A tube rack on a shaker tilts between two fixed lugs. One of these parts closes each end of the rack, carries its pivot and limits its tilt.

Datum: pivot axis; the part's outer face; x across the rack when upright.

- A knob with an M5 thread comes through the lug and a 15 mm washer, and clamps the part against them.
- At one end of the rack a fixed 3 mm pin enters at x = 11.5, level with the pivot. It must stop the tilt at 45° each way.
- The rack's top and floor are sheets whose inner faces lie 32 mm apart, 60 mm wide inside. M3 screws enter through both at x = ±20, 8.3 mm behind the outer face.
- A hand pushing the rack against its stop loads the pin with 60 N.
- Steamed at 121 °C.
- Two per rack, 2,000 a year, the same part for both ends.

Both screw rows and the pivot need threads in thin sheet, so this is a folded channel with pressed-in nuts. The web, 58 mm wide and 32 mm high, fills the height between top and floor and leaves 1 mm a side in their width. Its two 14 mm flanges lie against them and have 4.2 mm holes for M3 nuts; a 6.4 mm hole in the middle takes the M5 nut.

The stop is an arc slot, 3.4 mm wide at an 11.5 mm radius and 45° to each side. Its inner edge lies at 9.8 mm, outside the 15 mm washer. A second slot opposite lets the same part fit either end and either way up.

In 1.5 mm sheet the pin bears with 60 / (3 × 1.5) = 13 MPa. Web and slots are laser-cut from 304; the flange holes are drilled after folding, which keeps them in line across both flanges.

The model, in CadQuery:

```python
"""Rack end."""

import math

import cadquery as cq

CLEAR = {3: 3.4, 4: 4.5, 5: 5.5, 6: 6.6}  # screw holes, ISO 273 medium
CLINCH_HOLE = {3: 4.2, 5: 6.4}
WIDE_T = 1.2


def corners(x, y):
    return [(-x, -y), (x, -y), (x, y), (-x, y)]


TABLE_W = 330
BRACKET_T = 1.5
RACK_W = 62
RACK_H = 34
RACK_T = 1
SWING, SWING_R = 45, 11.5  # a screw in the rear lug runs in an arc slot and ends the tilt each way
RACK_SCREWS = corners(20, 154)
END_W, END_H, END_T, END_FLANGE = RACK_W - 4 * RACK_T, RACK_H - 2 * RACK_T, 1.5, 14
END_Y = TABLE_W / 2 - BRACKET_T - WIDE_T


def channel(width, height, length, t):
    """A U along x that stands on z = 0, bent at an inside radius of one thickness."""
    inside = (
        cq.Workplane("XY", origin=(0, 0, t))
        .box(length, width - 2 * t, height - t, centered=(True, True, False))
        .edges("|X and <Z")
        .fillet(t)
    )
    return (
        cq.Workplane("XY")
        .box(length, width, height, centered=(True, True, False))
        .edges("|X and <Z")
        .fillet(2 * t)
        .cut(inside)
    )


def arc_slot(radius, swing, width, depth):
    """A slot along an arc about the origin, from -swing to swing."""
    c, s = math.cos(math.radians(swing)), math.sin(math.radians(swing))
    outer, inner = radius + width / 2, radius - width / 2
    return (
        cq.Workplane("XY")
        .moveTo(outer * c, -outer * s)
        .threePointArc((outer, 0), (outer * c, outer * s))
        .tangentArcPoint((inner * c, inner * s), relative=False)
        .threePointArc((inner, 0), (inner * c, -inner * s))
        .tangentArcPoint((outer * c, -outer * s), relative=False)
        .close()
        .extrude(depth)
    )


x, y = RACK_SCREWS[2]
slot = arc_slot(SWING_R, SWING, CLEAR[3], END_T)
pivot = cq.Workplane("XY").circle(CLINCH_HOLE[5] / 2).extrude(END_T)
screws = (
    cq.Workplane("XZ", origin=(0, 0, END_Y - y))
    .pushPoints([(-x, 0), (x, 0)])
    .circle(CLINCH_HOLE[3] / 2)
    .extrude(END_H, both=True)
)

result = (
    channel(END_H, END_FLANGE, END_W, END_T)
    .cut(pivot)
    .cut(slot)
    .cut(slot.rotate((0, 0, 0), (0, 0, 1), 180))  # a slot on each side, so that it fits either way up
    .cut(screws)
)
```
